Aerials at the tail of a crash-prone quadcopter need a holder that gives way and springs back. Dimensions are in mm; x runs from the frame's centre to the tail, heights from the ground.

- Two round posts, 5 across, stand at (74.4, ±12.2) between floors at heights 15 and 38. They are the only support.
- A receiver aerial in a tube 3 across must point up and back. It should resist a 15 N pull yet come out by hand, and its lead leaves at the tube's foot.
- A video aerial screws to an SMA bulkhead, 1/4-36, with a nut 8 across flats. Its head is 15 across and must clear the tube. A thin lead runs forward from it along the lower floor.
- Propeller discs pass 27 from the centreline.
- Yearly quantity: 1,500.

A rigid bracket would snap or pass the blow to the posts, so this is injection-moulded TPU. Two rings per post, bored 4.9, grip the 5 mm posts at two heights and stop the mount from rocking. They run out into a hooded wall 1.4 thick and 23.5 wide, well inside the discs.

The tube stands at 55 degrees in a socket 19.5 long with 0.2 of squeeze. The socket is open in front at some heights and behind at others, so the two mould halves form it without a long angled pin. I estimate that 20 N slides the tube; this is to be tested.

A 2 mm shelf, square to the tube, has a 6.6 hole for the bulkhead. Its centre is 9.1 from the tube's axis, so a 15 mm head just clears. One slide from below cores the hood under the shelf, the shelf's hole and the rings. Slots at the foot let both leads out.

CAD program (FreeCAD, mm):

```python
"""Antenna mount. Two rings on each tail standoff carry a hooded wall with the tube's socket and the video aerial's shelf."""

import math
import FreeCAD as App
import Part
from FreeCAD import Vector

ARM_T = 5
PLATE_T = 3
STANDOFF_L = 23
Z_ARM = 7  # underside of the frame's arms, above the ground
Z_DECK = Z_ARM + ARM_T
Z_BAY = Z_DECK + PLATE_T
Z_TOP = Z_BAY + STANDOFF_L
TAIL_POST = (74.4, 12.2)
RING_GRIP = 0.1
TUBE_GRIP = 0.2
DRAFT = 1  # on the cores and walls of the moulded pieces; seats that grip have none
STANDOFF_D = 5
TUBE_D = 3
TUBE_ANGLE = 55.3
TUBE_FOOT = (73.7, 18.4)
CUP_TOP, CUP_FRONT = 20.3, 1  # the tube's end stands on the square floor of a cup, which is open in front
LEAD_SLOT_X, LEAD_SLOT_W = 74.3, 1.3  # the aerial's lead bends out through the cup's floor
RING_D = 8
RINGS = ((Z_BAY, 4.5), (27.3, 4))  # underside, height
MOUNT_W, MOUNT_WALL, MOUNT_X, MOUNT_TOP, MOUNT_R, CROWN_R = 23.5, 1.4, 77.4, 35, 4, 2.5
MOUNT_SIDE = [(MOUNT_X, Z_BAY, 0), (84, Z_BAY, 0.5), (84.3, 17, 1), (92, 21, 0.6), (86, 27, 1), (86.8, 30.8, 3),
              (82.5, MOUNT_TOP, 5), (MOUNT_X, MOUNT_TOP, CROWN_R)]
LUG_X, LUG_ANGLE = 83, 35  # each ring runs out into the side wall
SILL_X, SILL_FRONT, SILL_BACK = 72.5, 2, 8
SOCKET_L, SOCKET_W, SOCKET_MOUTH, SOCKET_LEAD = 19.5, 6, 3.4, 1
STRAP_Z, SHUT_OFF = (27.1, 30.9), 3  # underside and top at the wall, and the angle at which the halves meet there
TUBE_GAP = 3.4
SILL_CORE_Y = (3.2, 7.8)  # the sill is cored from below on each side of the tube
SHELF_AT, SHELF_T = 10, 2  # along the tube
SMA_HOLE, SMA_ACROSS, SMA_Y = 6.6, 7.5, 5.2  # cored upright
COAX_WAY = (2, 1.5)  # under the sill, for its lead


def profile(corners):
    """A closed wire in XY with rounded corners."""
    turns = []
    for i, (x, y, *radius) in enumerate(corners):
        p = Vector(x, y, 0)
        r = radius[0] if radius else 0
        if r == 0:
            turns.append([p])
            continue
        before, after = corners[i - 1], corners[(i + 1) % len(corners)]
        u = (Vector(before[0], before[1], 0) - p).normalize()
        v = (Vector(after[0], after[1], 0) - p).normalize()
        half = u.getAngle(v) / 2
        t = r / math.tan(half)
        middle = p + (u + v).normalize() * (r / math.sin(half) - r)
        turns.append([p + u * t, middle, p + v * t])
    edges = []
    for i, turn in enumerate(turns):
        edges.append(Part.LineSegment(turns[i - 1][-1], turn[0]).toShape())
        if len(turn) == 3:
            edges.append(Part.Arc(*turn).toShape())
    return Part.Wire(edges)


def slab(corners, y_min, y_max):
    """A plate with its profile in X and Z."""
    plate = Part.Face(profile(corners)).extrude(Vector(0, 0, y_max - y_min))
    plate.Placement = App.Placement(Vector(0, y_max, 0), App.Rotation(Vector(1, 0, 0), 90))
    return plate


def drafted_block(x_min, y_min, x_max, y_max, radius, length, taper):
    """A block on a rounded rectangle in XY, which narrows upward by the taper."""
    wires = []
    for z in (0, length):
        d = z * math.tan(math.radians(taper))
        r = radius - d if radius else 0
        wire = profile([(x_min + d, y_min + d, r), (x_max - d, y_min + d, r),
                        (x_max - d, y_max - d, r), (x_min + d, y_max - d, r)])
        wire.translate(Vector(0, 0, z))
        wires.append(wire)
    return Part.makeLoft(wires, True, True)


def facing_tail(x):
    """Placement that takes XY to YZ at that x."""
    return App.Placement(Vector(x, 0, 0), App.Rotation(Vector(1, 1, 1), 120))


def on_tube(along, across=0):
    """X and Z of a point measured from the antenna tube's foot; across is toward the tail."""
    c, s = math.cos(math.radians(TUBE_ANGLE)), math.sin(math.radians(TUBE_ANGLE))
    return (TUBE_FOOT[0] + along * c + across * s, TUBE_FOOT[1] + along * s - across * c)


def along_tube(z, across=0):
    """How far along the tube that height is reached."""
    return (z - on_tube(0, across)[1]) / math.sin(math.radians(TUBE_ANGLE))


def tube_plane(along):
    """Placement with Z along the tube and X along the global Y."""
    x, z = on_tube(along)
    turn = App.Rotation(Vector(0, 1, 0), 90 - TUBE_ANGLE) * App.Rotation(Vector(0, 0, 1), 90)
    return App.Placement(Vector(x, 0, z), turn)


def below_plane(along):
    """All the room on the foot's side of a plane across the tube."""
    room = Part.makeBox(100, 100, 100, Vector(-50, -50, -100))
    room.Placement = tube_plane(along)
    return room


def aerial_socket(plane, depth, lead):
    """The room for a 3 mm aerial tube, from its floor on the plane to its mouth."""
    r = (TUBE_D - TUBE_GRIP) / 2
    socket = Part.makeCylinder(r, depth - lead)
    socket = socket.fuse(Part.makeCone(r, SOCKET_MOUTH / 2, lead, Vector(0, 0, depth - lead)))
    return socket.transformed(plane.toMatrix())


def strap_band():
    """The heights between which the socket is closed in front and open behind."""
    ends = [(x, (x - MOUNT_X) * math.tan(math.radians(SHUT_OFF))) for x in (SILL_X - 1, MOUNT_X + MOUNT_W)]
    corners = [(x, STRAP_Z[0] - rise) for x, rise in ends] + [(x, STRAP_Z[1] + rise) for x, rise in reversed(ends)]
    return slab(corners, -TUBE_GAP, TUBE_GAP)


def tube_windows():
    """The socket's openings, from the tube's axis to the front over the beds and to the rear behind the strap."""
    bottom = Z_BAY + SILL_BACK  # the tube is already free between the cup and this height
    axis = [on_tube(along_tube(z)) for z in (bottom, Z_TOP)]
    front, rear = (slab([*axis, (x, Z_TOP), (x, bottom)], -TUBE_GAP / 2, TUBE_GAP / 2)
                   for x in (SILL_X, MOUNT_X + MOUNT_W - 1))
    return [front.cut(strap_band()), rear.common(strap_band())]


def upper_core():
    """The hood above the shelf, open behind."""
    half, top = MOUNT_W / 2 - MOUNT_WALL, MOUNT_TOP - MOUNT_WALL
    core = drafted_block(-half, top - STANDOFF_L, half, top, MOUNT_R - MOUNT_WALL, MOUNT_W, -DRAFT)
    core.Placement = facing_tail(MOUNT_X + MOUNT_WALL)
    return core.cut(below_plane(SHELF_AT + SHELF_T))


def lower_core():
    """The hood under the shelf, the shelf's hole and two pockets under the sill's slope, all open below."""
    back, x, top = MOUNT_X + MOUNT_WALL, SILL_X + MOUNT_WALL, Z_BAY + SILL_BACK - MOUNT_WALL
    half = MOUNT_W / 2 - MOUNT_WALL
    core = drafted_block(back, -half, back + MOUNT_W, half, 0, MOUNT_TOP - Z_BAY, DRAFT)
    core.translate(Vector(0, 0, Z_BAY))
    core = core.common(below_plane(SHELF_AT))
    hole_x = on_tube(SHELF_AT + SHELF_T / 2, SMA_ACROSS)[0]
    hole = Part.makeCylinder(SMA_HOLE / 2, MOUNT_TOP - Z_BAY, Vector(hole_x, SMA_Y, Z_BAY))
    hole = hole.common(below_plane(SHELF_AT + SHELF_T))
    pocket = [(x, Z_BAY), (x, Z_BAY + COAX_WAY[1]), (MOUNT_X + 1, top), (back + 1, top), (back + 1, Z_BAY)]
    near, far = SILL_CORE_Y
    return core.multiFuse([hole, slab(pocket, near, far), slab(pocket, -far, -near)]).removeSplitter()


def ring(z, height):
    """A ring's disc with its lug, on the +Y side."""
    x, y = TAIL_POST
    r = RING_D / 2
    centre = Vector(x, y, z)
    start = Vector(x, y - r, z)
    corner = Vector(LUG_X, MOUNT_W / 2 - 1, z)
    # the lug's outer side runs toward this point and meets the disc just before it
    aim = centre + Vector(math.sin(math.radians(LUG_ANGLE)), math.cos(math.radians(LUG_ANGLE)), 0) * r
    d = (aim - corner).normalize()
    meet = aim + d * (2 * (centre - aim).dot(d))
    lug = Part.makePolygon([start, Vector(MOUNT_X + 1, y - r, z), Vector(MOUNT_X + 1, MOUNT_W / 2 - 1, z), corner, meet])
    arc = Part.Arc(meet, Vector(x - r, y, z), start).toShape()
    return Part.Face(Part.Wire(lug.Edges + [arc])).extrude(Vector(0, 0, height))


x, y = TAIL_POST
mount = slab(MOUNT_SIDE, -MOUNT_W / 2, MOUNT_W / 2)
outside = drafted_block(-MOUNT_W / 2, MOUNT_TOP - 2 * STANDOFF_L, MOUNT_W / 2, MOUNT_TOP, MOUNT_R, MOUNT_W, DRAFT)
outside.Placement = facing_tail(MOUNT_X)
mount = mount.common(outside)
sill_y = y - RING_D / 2 + 1
sill = slab([(SILL_X, Z_BAY), (MOUNT_X, Z_BAY), (MOUNT_X, Z_BAY + SILL_BACK), (SILL_X, Z_BAY + SILL_FRONT)],
            -sill_y, sill_y)
mount = mount.fuse(sill).removeSplitter()
mount = mount.cut(upper_core()).cut(lower_core())

# one rib holds the cup and the socket
back = [on_tube(along, SOCKET_W / 2) for along in (0, SOCKET_L)]
crown = on_tube(along_tube(MOUNT_TOP - MOUNT_WALL / 2, -SOCKET_W / 2), -SOCKET_W / 2)
lip = on_tube(along_tube(CUP_TOP, -CUP_FRONT), -CUP_FRONT)
rib = slab([(SILL_X, Z_BAY), *back, on_tube(SOCKET_L), crown, (MOUNT_X + 1, MOUNT_TOP - MOUNT_WALL), (MOUNT_X + 1, CUP_TOP),
            lip, (SILL_X, TUBE_FOOT[1])], -SOCKET_W / 2, SOCKET_W / 2)
mount = mount.fuse(rib)

rings = [ring(z, height) for z, height in RINGS]
rings += [r.mirror(Vector(0, 0, 0), Vector(0, 1, 0)) for r in rings]
mount = mount.multiFuse(rings).removeSplitter()

for window in tube_windows():
    mount = mount.cut(window)
mount = mount.cut(aerial_socket(tube_plane(0), SOCKET_L, SOCKET_LEAD))
slot_l = LEAD_SLOT_X - SILL_X
mount = mount.cut(Part.makeBox(slot_l, LEAD_SLOT_W, CUP_TOP - Z_BAY, Vector(SILL_X, -LEAD_SLOT_W / 2, Z_BAY)))
mount = mount.cut(Part.makeBox(slot_l, *COAX_WAY, Vector(SILL_X, SMA_Y - COAX_WAY[0] / 2, Z_BAY)))
for side in (y, -y):
    mount = mount.cut(Part.makeCylinder((STANDOFF_D - RING_GRIP) / 2, STANDOFF_L, Vector(x, side, MOUNT_TOP - STANDOFF_L)))

result = mount
Part.show(result)
```
